The moving end of a cable chain must be tied to the back of a sliding tube. This part joins the two. Take the tube's axis and the flat rear face of its end cap as datums.

- The chain's end bracket has a flat floor 7.5 mm below the axis. Its two 3.4 mm holes are 26.5 mm behind the cap, 13 mm each side of centre.
- The cap is 6.35 mm thick and can be drilled below its central cable hole, 11 mm across.
- The chain pulls rearward on the axis with 10 N; allow 30 N for snatches.
- When the arm closes, the part passes through a window 34 mm high and 52 mm wide, centred on the axis.
- Two a year.

A flat shelf standing straight off the cap does this job, so I look for a stock section and avoid milling. Flat bar of 38.1 × 6.35 mm in 6061 is wide enough for bracket holes 26 mm apart. It is sawn to 32.5 mm, which leaves 6 mm behind those holes. They are tapped M3 right through.

Two more M3 holes enter the front end at mid-thickness, 6 mm each side of centre, for screws that come through the cap. The chain pulls 10.7 mm above these screws and pries the lug about its lower edge, 3.2 mm below them. With 30 N they carry 30 × 13.9 / 3.2 = 130 N between them, little for two M3 screws.

The underside lies 13.9 mm below the axis and clears the window by 3 mm. All four holes are drilled and tapped in a jig.

The part in CadQuery (millimetres):

```python
"""Chain lug. x runs rearward from the cap's rear face; z = 0 is the lug's top, 7.5 mm below the tube's axis."""

from math import asin, atan2, cos, degrees, dist, radians, sin
import cadquery as cq

STROKE = 508  # of each stage
NO_8, NO_10 = 4.17, 4.83  # 8-32 and 10-32 threads
PITCH = {2.5: 0.45, 3: 0.5, 4: 0.7, 5: 0.8, 6: 1.0, NO_8: 0.794, NO_10: 0.794}
MIDDLE_FRONT = -22.2
MIDDLE_LENGTH = 697
TAIL_CAP_T = 6.35
CAP_THREAD = 7
PAD_T = 6
MIDDLE_REAR = MIDDLE_FRONT + MIDDLE_LENGTH
INNER_REAR = MIDDLE_REAR - PAD_T - TAIL_CAP_T
DRUM_X = 736.5
RAIL_Z = -98.4
SLIDER_X = 127
LINKS = 75
LINK_PITCH = 20
CHAIN_R, CHAIN_START = 28, 652
BRACKET_SCREW = (27, 13)
LUG_W, LUG_T, LUG_SCREW = 38.1, 6.35, 6


def polar(r, angle, about=(0, 0)):
    return about[0] + r * cos(radians(angle)), about[1] + r * sin(radians(angle))


def heading(a, b):
    return degrees(atan2(b[1] - a[1], b[0] - a[0]))


def tangent(a, b):
    """Where a line leaves wheel a and meets wheel b. A wheel is (x, y, r); r is negative if it is passed clockwise."""
    normal = heading(a, b) - 90 + degrees(asin((a[2] - b[2]) / dist(a[:2], b[:2])))
    return polar(a[2], normal, a), polar(b[2], normal, b)


CHAIN_RODS = [(42.7, RAIL_Z), (63.1, -CHAIN_R)]
UPPER_RUN = RAIL_Z + CHAIN_R


def chain_pins(out=0.0):
    """The cable chain's pins, from its fixed end to the sliding tube, with each of the arm's two moving stages so far out. Here x counts from the outer tube's mouth, and z from the tubes' axis."""
    wheels = [(SLIDER_X + out, RAIL_Z, CHAIN_R), *[(DRUM_X + x, z, CHAIN_R) for x, z in CHAIN_RODS]]
    runs = [((CHAIN_START, UPPER_RUN), (SLIDER_X + out, UPPER_RUN)), *map(tangent, wheels, wheels[1:]), ((wheels[-1][0], 0), (-2 * STROKE, 0))]

    def at(s):
        for k, (a, b) in enumerate(runs):
            if s <= dist(a, b):
                return polar(s, heading(a, b), a)
            s -= dist(a, b)
            start = heading(wheels[k], b)
            wrap = CHAIN_R * radians((heading(wheels[k], runs[k + 1][0]) - start) % 360)
            if s <= wrap:
                return polar(CHAIN_R, start + degrees(s / CHAIN_R), wheels[k])
            s -= wrap

    pins, s = [at(0)], 0
    for _ in range(LINKS):
        s += LINK_PITCH
        for _ in range(8):
            s += LINK_PITCH - dist(pins[-1], at(s))
        pins.append(at(s))
    return pins


CHAIN_PINS = chain_pins()
CHAIN_END = CHAIN_PINS[-1][0]
LUG_X = INNER_REAR + TAIL_CAP_T
LUG_HOLE = CHAIN_END - BRACKET_SCREW[0] - LUG_X
LUG_L = LUG_HOLE + 6

cap_screws = cq.Workplane("YZ").pushPoints([(side * LUG_SCREW, -LUG_T / 2) for side in (1, -1)])

lug = (
    cq.Workplane("XY", origin=(0, 0, -LUG_T))
    .box(LUG_L, LUG_W, LUG_T, centered=(False, True, False))
    .faces(">Z")
    .workplane(origin=(0, 0, 0))
    .pushPoints([(LUG_HOLE, side * BRACKET_SCREW[1]) for side in (1, -1)])
    .hole(3)
    .cut(cap_screws.circle(3 / 2).extrude(CAP_THREAD))
    .cut(cap_screws.circle((3 - PITCH[3]) / 2).extrude(CAP_THREAD + 2))
)

result = lug
```
